A drone lands on two carbon tubes, 20 mm outside, and this part closes each tube's end and is what touches the ground. The tube ends at z = 0 and runs toward -z; at its middle, 160 mm away, a plastic joint reaches 12.5 mm below the tube's axis and should not scrape. A hard landing puts 130 N on one tube, at worst all at one end, on stone, wet grass or ice from -20 to 50 °C, and 8,000 are needed a year.

The cap has to cushion, grip and last outdoors, so it is pressed in EPDM, which stays elastic in frost and stands sun and rain.

It is 26 mm across. Its 13 mm radius lifts the joint 0.5 mm off flat ground at rest, which a hard landing can use up, and leaves 3 mm of rubber under the tube. The bore is 19.4 mm, 3 % less than the tube, and grips it over 15 mm without glue, so a worn cap pulls off by hand. A flared mouth helps it on.

The closed end is 4.5 mm thick and rounded, so that the skid slides over an edge and doesn't catch. Two shallow grooves run round the sleeve; the mould forms them with a split ring.

CAD program (FreeCAD, mm):

```python
"""Skid cap. The skid's end lies on z = 0."""

import math
import FreeCAD as App
import Part
from FreeCAD import Vector


def outline(corners):
    """A face on the XZ plane through corners (radius, height) or (radius, height, fillet), anticlockwise."""
    marks = []
    for before, corner, after in zip([corners[-1], *corners], corners, [*corners[1:], corners[0]]):
        here = Vector(corner[0], 0, corner[1])
        if len(corner) > 2:
            a = (here - Vector(before[0], 0, before[1])).normalize()
            b = (Vector(after[0], 0, after[1]) - here).normalize()
            turn = a.getAngle(b)
            radius = corner[2]
            run = radius * math.tan(turn / 2)
            middle = here + (b - a).normalize() * (radius * (1 / math.cos(turn / 2) - 1))
            marks.append((here - a * run, middle, here + b * run))
        else:
            marks.append((here,))
    edges = []
    for mark, following in zip(marks, [*marks[1:], marks[0]]):
        if len(mark) == 3:
            edges.append(Part.Arc(*mark).toShape())
        edges.append(Part.makeLine(mark[-1], following[0]))
    return Part.Face(Part.Wire(edges))


def turned(profile):
    """A profile of (radius, height) or (radius, height, fillet) revolved about the z axis."""
    return outline(profile).revolve(Vector(0, 0, 0), Vector(0, 0, 1), 360)


SKID_D = 20
CAP_D = 26
CAP_GRIP = 16

r, bore = CAP_D / 2, 0.97 * SKID_D / 2
cap = turned([(0, 0), (bore, 0), (bore, -CAP_GRIP + 1), (bore + 0.8, -CAP_GRIP), (r - 1, -CAP_GRIP), (r - 0.5, -13), (r - 1.2, -12), (r - 0.4, -11), (r - 0.3, -8), (r - 1, -7), (r, -6), (r, 3, 2), (r - 6, 4.5, 10), (0, 4.5)])

result = cap
Part.show(result)
```
